- Stiffens a hollow aircraft boom just behind a lift rotor and ties its roof to its sides.
- Datum: the middle of the boom's top. The thin plastic shell is 51 mm wide inside.
- Aluminium strips, 40 mm wide, run along roof and keel. Their facing surfaces lie 3.8 and 73.9 mm below the datum.
- The rotor stands 85 mm ahead and pulls up with 150 N at most. The next former, 170 mm ahead, takes half.
- A 3.5 mm loom passes 13 mm to one side, 23 mm down.
- 120 a year.

This is a frame that holds two strips apart and hands 75 N to the shell's sides, so it needs contact on all four edges and nothing in the middle.

Laser-cut 4 mm birch plywood does that. Outside it measures 50.6 × 69.8 mm, which leaves a glue line at every edge. The corners are rounded to suit the shell.

A 37 × 56 mm window leaves a rim of almost 7 mm and lets the loom through without a hole of its own. The upper rim is the loaded one. Taken as a simple beam it sees 75 × 37 / 8 = 347 N·mm, or 11 MPa, which is low for birch plywood.

CAD program (CadQuery, mm):

```python
"""Aft former."""

import math
import cadquery as cq

BOND = 0.09  # each piece's share of a glue line
BED = 2 * BOND  # ribs, blocks and plates on the inside of a skin
BOOM_SKIN = 2
BOOM_W, BOOM_DEPTH, BOOM_EDGE, BOOM_TAIL = 55, 102, 8, -1515
BOOM_KEEL = ((BOOM_TAIL, -26), (-430, -BOOM_DEPTH))  # x, z
FORMER, FORMER_RIM, BEAD = 4, 7, 0.6
AFT_FORMER_X = -775
LONGERON_T = 1.2
LONGERON_DEPTH = BOOM_SKIN + 0.62  # bedded solid in filled glue on the shell's draft
BACKING_Z = -LONGERON_DEPTH - LONGERON_T


def boom_floor(x, inset=0):
    """The height of the boom's underside aft, or of the floor of the room inside it."""
    (x0, z0), (x1, z1) = BOOM_KEEL
    slope = (z1 - z0) / (x1 - x0)
    return z0 + slope * (x - x0) + inset * math.hypot(1, slope)


def former(x):
    """It bears on the boom's sides and on both longerons."""
    half = BOOM_W / 2 - BOOM_SKIN - BED
    top = BACKING_Z - BED
    floor = boom_floor(x + math.copysign(FORMER / 2, x), BOOM_SKIN + BEAD)
    keel = floor - BEAD - BOOM_SKIN + LONGERON_DEPTH + LONGERON_T
    height = top - keel - BOND
    window = (
        cq.Workplane("XY")
        .box(2 * FORMER, round(2 * (half - FORMER_RIM)), round(height - 2 * FORMER_RIM))
        .edges("|X")
        .fillet(4)
    )
    return (
        cq.Workplane("XY")
        .box(FORMER, BOOM_W - 2 * BOOM_SKIN, height)
        .edges("|X")
        .fillet(BOOM_EDGE - BOOM_SKIN)
        .intersect(cq.Workplane("XY").box(2 * FORMER, 2 * half, 2 * height))
        .cut(window)
        .translate((0, 0, top - height / 2))
    )


result = former(AFT_FORMER_X)
```
